A rack-lifting vehicle has two lengthwise chassis members, 220 mm apart inside. Measure X from mid-length and Z from the floor. The members are alike; the second stands turned half round, so its X counts the other way.

- Meet end walls at X ±1,226. Pass through cross walls, 12 mm thick with inner faces at X ±612: they are slotted above Z 200 and solid below.
- Support cover sheets at Z 418.
- Hold a motor plate welded between the members at X −52 to −40, Z 70 to 301.
- Pass a 200 × 50 trunking at X ±450, Z 291, and cables through Ø32 at (−582, 298) and Ø50 at (243, 150).
- Take two M12 sensors at X 1,165, Z 302 and 378, adjustable in height.
- Take M5 screws at (±180, 330) and (−575, 236).
- Carry 11 kN from a jack at X 1,365; the wheel axis is at X 925.
- Stay 40 mm off the floor. We need 40 a year.

The jack overhangs the wheel by 440 mm, so the member bends with 11 × 0.44 = 4.8 kNm. A deep plate on edge suits that and leaves the space between the members free. I cut it from 8 mm S355.

Above Z 200 it runs the full 2,452 mm, through the slots in the cross walls. Between those walls it drops to Z 60, which gives the motor plate a seam over its whole height. That lower part is 0.2 mm short at each end, to slip in for welding.

A 400 × 90 window with R30 corners lightens each end bay. The section left there has a modulus of about 52 cm³, hence at most 93 MPa in bending. Local bending beside the window comes on top and needs a load test.

The sensor holes are upright slots, 24 × 12.5, so the switching points can be set. The trunking's opening has 0.2 mm of play. The M5 holes at X ±180 are drilled and tapped in a jig. The one at X −575 is drilled 5.5 mm and not tapped, as its screw passes through.

CAD program (build123d, mm):

```python
"""Rail, drawn lying flat: X is the brief's X, Y is the height above the floor (the brief's Z), and the thickness runs along Z from the inner face outward."""

from build123d import *

CUT = Mode.SUBTRACT
SIDES = (1, -1)
CLEAR = {3: 3.4, 4: 4.5, 5: 5.5, 6: 6.6, 8: 9, 10: 11, 12: 13.5, 16: 17.5}  # ISO 273 medium
DECK = 420
SKIRT_Z = 40
RIB_X, BULKHEAD_X, RIB_T = 612, 1226, 12
RIB_OUT = RIB_X + RIB_T
BAY_X = (RIB_OUT + BULKHEAD_X) / 2
RAIL_T = 8
RAIL_STEP_Z = 200
SKIRT_T = 6
FLOOR_T = 6
WELD_PLAY = 0.2
COVER_T = 2
UNDER_DECK = DECK - COVER_T
BRACKET_T = 3
WHEEL_Y = 370
PLATE_T = 20
BUNDLE = [(14, 0), (8, -16), (10, 16)]  # a drive unit's power, feedback and steering cables: diameter, place beside the axis
BUNDLE_Z = 358
STROKE = 80
LOOP_CLAMP = (575, 236)
TRUNK_D = 8
BEAM_T = 8
CHEEK_X = (1140, 1395, 1476, 1564)
SHAFT_TUBE = (45, 2)
FLAG_W = 50
FLAG_Z = 300
LIMIT_SLOT = (24, 12.5)
LIMITS = [(CHEEK_X[0] + FLAG_W / 2, FLAG_Z + travel) for travel in (2, STROKE - 2)]
DUCT_Z = 330
DUCT_SCREW_X = 180
CROSSING, CROSSING_AT = (200, 50, 4), (450, 291)  # closed trunking over the line shaft, from bay to bay: width, height, corner; x, z
TUNNEL_CABLE = (-582, 298)
MOTOR_CABLE = (243, 150)
DRIVE_CABLE = (WHEEL_Y, 355)
RUBBER_GRIP = 0.4  # how much a grommet is over its hole
GROMMETS = {  # hole, wall, and each cable's diameter and place; they are split, so that a lead keeps its plugs
    "Floor grommet": (32, FLOOR_T, [(4, 0, 0)]), "Charge grommet": (32, FLOOR_T, [(8, 0, 6), (8, 0, -6)]), "Floor blank": (32, FLOOR_T, []),
    "Shelf grommet": (24, RIB_T, [(5, 0, 0)]), "Skirt grommet": (18, SKIRT_T + BRACKET_T, [(4, 0, 0)]),
    "Plate grommet": (40, PLATE_T, [(TRUNK_D, 0, 0)]), "Inlet grommet": (25, BEAM_T, [(TRUNK_D, 0, 0)]), "Beam grommet": (12, BEAM_T, [(4, 0, 0)]),
    "Drive grommet": (50, COVER_T, [*[(d, x, BUNDLE_Z - DRIVE_CABLE[1]) for d, x in BUNDLE], (4, 7, -13), (4, -7, -13)]),
    "Limit grommet": (50, COVER_T, [(4, 0, -6), (4, 0, 6)]), "Gland blank": (50, COVER_T, []),
    "Button grommet": (32, COVER_T, [(5, 0, 6)]), "Side grommet": (32, COVER_T, [(5, 0, 6), (7, 0, -6)]),
    "Tunnel grommet": (32, RAIL_T, [(TRUNK_D, -LOOP_CLAMP[0] - TUNNEL_CABLE[0], -3), (7, -5, 7), (5, -7, -7)]),
    "Motor grommet": (50, RAIL_T, [(17, -6, 0), (8, 12, 0)]), "Rail blank": (50, RAIL_T, []), "Tube grommet": (52, RIB_T, [(SHAFT_TUBE[0] - RUBBER_GRIP, 0, 0)])}


def circles(d, points, mode=CUT):
    with Locations(*points):
        Circle(d / 2, mode=mode)


def windows(length, height, radius, points):
    with Locations(*points):
        RectangleRounded(length, height, radius, mode=CUT)


def span(x, y, mode=Mode.ADD):
    with Locations((sum(x) / 2, sum(y) / 2)):
        Rectangle(abs(x[1] - x[0]), abs(y[1] - y[0]), mode=mode)


def grommet_holes(name, points):
    circles(GROMMETS[name][0], points)


with BuildPart() as part:
    with BuildSketch():
        span((-BULKHEAD_X, BULKHEAD_X), (RAIL_STEP_Z, UNDER_DECK))
        span((-RIB_X + WELD_PLAY, RIB_X - WELD_PLAY), (SKIRT_Z + 20, RAIL_STEP_Z))
        windows(CROSSING[0] + 2 * WELD_PLAY, CROSSING[1] + WELD_PLAY, CROSSING[2], [(s * CROSSING_AT[0], CROSSING_AT[1] + WELD_PLAY / 2) for s in SIDES])
        grommet_holes("Tunnel grommet", [TUNNEL_CABLE])
        grommet_holes("Motor grommet", [MOTOR_CABLE])
        windows(400, 90, 30, [(s * BAY_X, 295) for s in SIDES])
        circles(5, [(s * DUCT_SCREW_X, DUCT_Z) for s in SIDES])
        circles(CLEAR[5], [(-LOOP_CLAMP[0], LOOP_CLAMP[1])])
        with Locations(*LIMITS):
            SlotOverall(*LIMIT_SLOT, rotation=90, mode=CUT)
    extrude(amount=RAIL_T)

result = part.part
```
